The connecting rod of a gear shaper pulls its ram down through the cut, and this is the eye at its upper end. A bronze bush, 44 mm outside and 36 mm long with a grease hole at mid-length, is pressed into it and turns on a pin. From the pin's axis, the end of the rod's stud lies 46 mm away. The stud has a left-hand M24 thread, because turning it adjusts the rod's length, and the eye must end within 90 mm to leave room for a lock nut. Across the rod there are 38.5 mm between the rocker's face and the pin's head. The pull reaches 9.3 kN in the heaviest cut; at 444 strokes a minute the ram's inertia also pushes on the eye with about 7 kN. The bush is greased weekly. Forty a year.

The load pulls and pushes by turns, millions of times, so I keep the stresses low and the corners round. C45 flat bar, 36 mm thick, matches the bush and fits the 38.5 mm gap.

The eye is 66 mm round a 44 mm bore. Its weakest side has a flat for the grease nipple, 32 mm from the axis, and a 6 mm hole: (36 − 6) × 10 = 300 mm². Half the pull there makes 16 N/mm², before bending.

The stem is 36 × 38 mm and ends 80 mm from the axis, so the stud is engaged over 34 mm and the lock nut has its room. Round the thread 916 mm² remain, 10 N/mm². The tapping hole is drawn with a flat end, 34 mm from the pin's axis and 46 mm deep, which leaves 12 mm beyond the stud. The point of a 21 mm drill goes 6.3 mm further and stops 5.7 mm short of the bush; with the full diameter 7 mm deeper, it would break 1.3 mm into the bush's bore. Radii of 12 mm lead the stem into the eye.

Everything is milled, drilled and tapped from the bar; at 40 a year a forging die would not pay.

The model, in FreeCAD:

```python
"""Upper rod eye, about the middle of its pin's axis. It is drawn stem up; on the rod its stem points down."""

import FreeCAD as App
import Part
from FreeCAD import Vector

RIGHT, BACK, UP = Vector(1, 0, 0), Vector(0, 1, 0), Vector(0, 0, 1)

ROD_Y = (146, 182)
EYE_L = 80
EYE_PIN = 36
EYE_D = 66
NIPPLE_D = 6
NIPPLE_SEAT = 32


def make_rod_eye():
    half = (ROD_Y[1] - ROD_Y[0]) / 2
    eye = Part.makeCylinder(EYE_D / 2, 2 * half, Vector(-half, 0, 0), RIGHT)
    shank = Part.makeBox(2 * half, 2 * 19, EYE_L, Vector(-half, -19, 0))
    p = eye.fuse(shank).removeSplitter()

    # the two edges where the shank meets the round of the eye
    roots = [e for e in p.Edges
             if abs(e.CenterOfMass.x) < 0.001 and 1 < e.CenterOfMass.z < EYE_L - 1]
    p = p.makeFillet(12, roots)

    pin_bore = Part.makeCylinder((EYE_PIN + 8) / 2, 2 * half, Vector(-half, 0, 0), RIGHT)
    # full diameter only: the drill's point goes 6.3 further toward the bush
    rod_bore = Part.makeCylinder(24 / 2, EYE_L - 34, Vector(0, 0, 34), UP)
    seat = Part.makeBox(2 * half, EYE_D - NIPPLE_SEAT, EYE_D,
                        Vector(-half, NIPPLE_SEAT, -EYE_D / 2))
    nipple_bore = Part.makeCylinder(NIPPLE_D / 2, NIPPLE_SEAT, Vector(0, 0, 0), BACK)
    for tool in (pin_bore, rod_bore, seat, nipple_bore):
        p = p.cut(tool)
    return p.removeSplitter()


def make_upper_rod_eye():
    """The same eye, tapped left-handed."""
    return make_rod_eye()


result = make_upper_rod_eye()
Part.show(result)
```
